A small quadcopter of 54 g stands on four of these, one under each motor pod. They soften landings and keep it from sliding on a smooth table.

Requirements, with heights from the table:

- The pod's floor is flat over 7.7 mm diameter, with its underside at 3.6 mm and its top at 4.6 mm.
- A 4.6 mm hole passes through its middle. A slit 1 mm wide runs from the hole to the pod's edge.
- Motor leads cross the pod at 8.7 mm and must not be touched.
- It is fitted by hand from below, after the body is closed, and must stay in.
- Worst load: 26 N, if one foot takes a whole half-metre fall onto carpet.
- Indoor floors and lawn.
- 200,000 a year.

Grip, cushioning and a push fit all point to rubber, so the foot is one piece of natural rubber, pressed in a mould. The mould parts through the axis, which frees the undercut behind the bead.

The pad is 7.5 mm across at the table and 7.2 mm at the top, inside the pod's flat, and 3.6 mm high. Its lower edge is rounded by 0.4 mm. At 26 N the ring round the stem, about 22 mm² without the slit, bears 1.2 MPa, which is light for rubber in compression.

The stem is 4.68 mm, a slight squeeze in the hole. Above the floor a 5.4 mm bead overhangs the hole by 0.4 mm all round but for the slit, and holds the foot in. The bead tapers to 4.1 mm at its tip, so it finds the hole by itself. It ends 6.2 mm above the table, 2.5 mm below the leads.

The model, in FreeCAD:

```python
"""Foot."""

import math

import FreeCAD as App
import Part
from FreeCAD import Vector

WALL = 1
LEAD_IN = 0.3
POD_Z = 3.6
FOOT_D, FOOT_TOP_D, FOOT_EDGE_R = 7.5, 7.2, 0.4
FOOT_STEM_D, FOOT_BEAD_D, FOOT_BEAD_H = 4.6, 5.4, 1.6

stem, bead_z = FOOT_STEM_D / 2 + 0.04, POD_Z + WALL

# rounded bottom edge: tangent points on the base and on the sloping side
corner = Vector(FOOT_D / 2, 0, 0)
side = Vector(FOOT_TOP_D / 2, 0, POD_Z) - corner
setback = FOOT_EDGE_R / math.tan(math.atan2(side.z, -side.x) / 2)
arc_start = corner - Vector(setback, 0, 0)
arc_end = corner + side * (setback / side.Length)
center = arc_start + Vector(0, 0, FOOT_EDGE_R)
to_corner = corner - center
arc_mid = center + to_corner * (FOOT_EDGE_R / to_corner.Length)

outline = Part.makePolygon([
    arc_end,
    Vector(FOOT_TOP_D / 2, 0, POD_Z),
    Vector(stem, 0, POD_Z),
    Vector(stem, 0, bead_z),
    Vector(FOOT_BEAD_D / 2, 0, bead_z),
    Vector(FOOT_BEAD_D / 2, 0, bead_z + 0.4),
    Vector(stem - LEAD_IN, 0, bead_z + FOOT_BEAD_H),
    Vector(0, 0, bead_z + FOOT_BEAD_H),
    Vector(0, 0, 0),
    arc_start,
])
edge_round = Part.Arc(arc_start, arc_mid, arc_end).toShape()
half = Part.Face(Part.Wire(outline.Edges + [edge_round]))
foot = half.revolve(Vector(0, 0, 0), Vector(0, 0, 1), 360)

result = foot
Part.show(result)
```
